Each of the five digits of a prosthetic hand is moved by a nut on a lead screw, and this piece ties that nut to the digit, or in the thumb, which carries its own screw, to the base on which it flexes; 1,000 a year. In a finger, with the knuckle axis as datum, the nut's 2 mm pin slides along a line 8 mm below it, while the digit's 2 mm pin swings at 9.2 mm radius from 40° to 130° below the forward direction; in the thumb the far pin sits in the base and, seen from the thumb, swings at 11.2 mm radius, from 64° to 134°, about a nut line 10.7 mm from its axis. Both nuts have 2.2 mm wide forks, with 2.4 mm of room beyond the pin in the thumb's. The piece pulls up to 475 N in a finger and pushes up to 320 N in the thumb, greased.

One link serves both drives: a flat bar with two eyes 11 mm apart. At that length it leans at most 11° in a finger and 14° in the thumb, so little of the load pushes the nut sideways.

It is 2 mm thick for the 2.2 mm forks. The eyes are 4.2 mm across, inside the 2.4 mm of room. At 475 N the metal beside a pin sees 475 ÷ (2 × 1.11 × 2) ≈ 107 MPa, and the 2.4 mm waist 99 MPa. Phosphor bronze carries that, and its greased flanks can rub in a fork without galling.

The eyes are 1.98 mm, a press fit on the pins. The pins then turn in the fork's two cheeks, which offer more length than this thin link.

The outline is laser-cut. The eyes are drilled and reamed in a jig, because a cut edge is too rough for a press fit.

The model, in CadQuery:

```python
"""Clevis link. Ties each finger's nut to its digit, and the thumb's to the base on which the thumb flexes.

The origin is the centre of one eye, on a flat face; x runs to the other eye, z through the thickness.
"""

import math
import cadquery as cq


def sin(degrees):
    return math.sin(math.radians(degrees))


def cos(degrees):
    return math.cos(math.radians(degrees))


def polar(radius, degrees):
    return radius * cos(degrees), radius * sin(degrees)


CLEVIS = 11
CLEVIS_T = 2
EYE_R = 2.1
PIN = 2
PRESS = 0.02
CLEVIS_W = 2.4


def link_outline(length, waist):
    """Two eyes on a bar, blended in by radii as large as theirs."""
    w = waist / 2
    v = w + EYE_R
    u = math.sqrt(4 * EYE_R**2 - v**2) + 0.1
    # a short straight, from (ax, ay) to (bx, by), touches both the eye and its blend
    turn = math.degrees(math.atan2(v, u) + math.acos(2 * EYE_R / math.hypot(u, v)))
    ax, ay = polar(EYE_R, turn)
    bx, by = u - ax, v - ay
    return (
        cq.Workplane("XY")
        .moveTo(ax, -ay)
        .lineTo(bx, -by)
        .tangentArcPoint((u, -w), relative=False)
        .lineTo(length - u, -w)
        .tangentArcPoint((length - bx, -by), relative=False)
        .lineTo(length - ax, -ay)
        .threePointArc((length + EYE_R, 0), (length - ax, ay))
        .lineTo(length - bx, by)
        .tangentArcPoint((length - u, w), relative=False)
        .lineTo(u, w)
        .tangentArcPoint((bx, by), relative=False)
        .lineTo(ax, ay)
        .threePointArc((-EYE_R, 0), (ax, -ay))
        .close()
    )


length = CLEVIS
thickness = CLEVIS_T
waist = CLEVIS_W
bore = PIN - PRESS

result = (
    link_outline(length, waist)
    .extrude(thickness)
    .faces(">Z")
    .workplane(origin=(0, 0, thickness))
    .pushPoints([(0, 0), (length, 0)])
    .hole(bore)
)
```
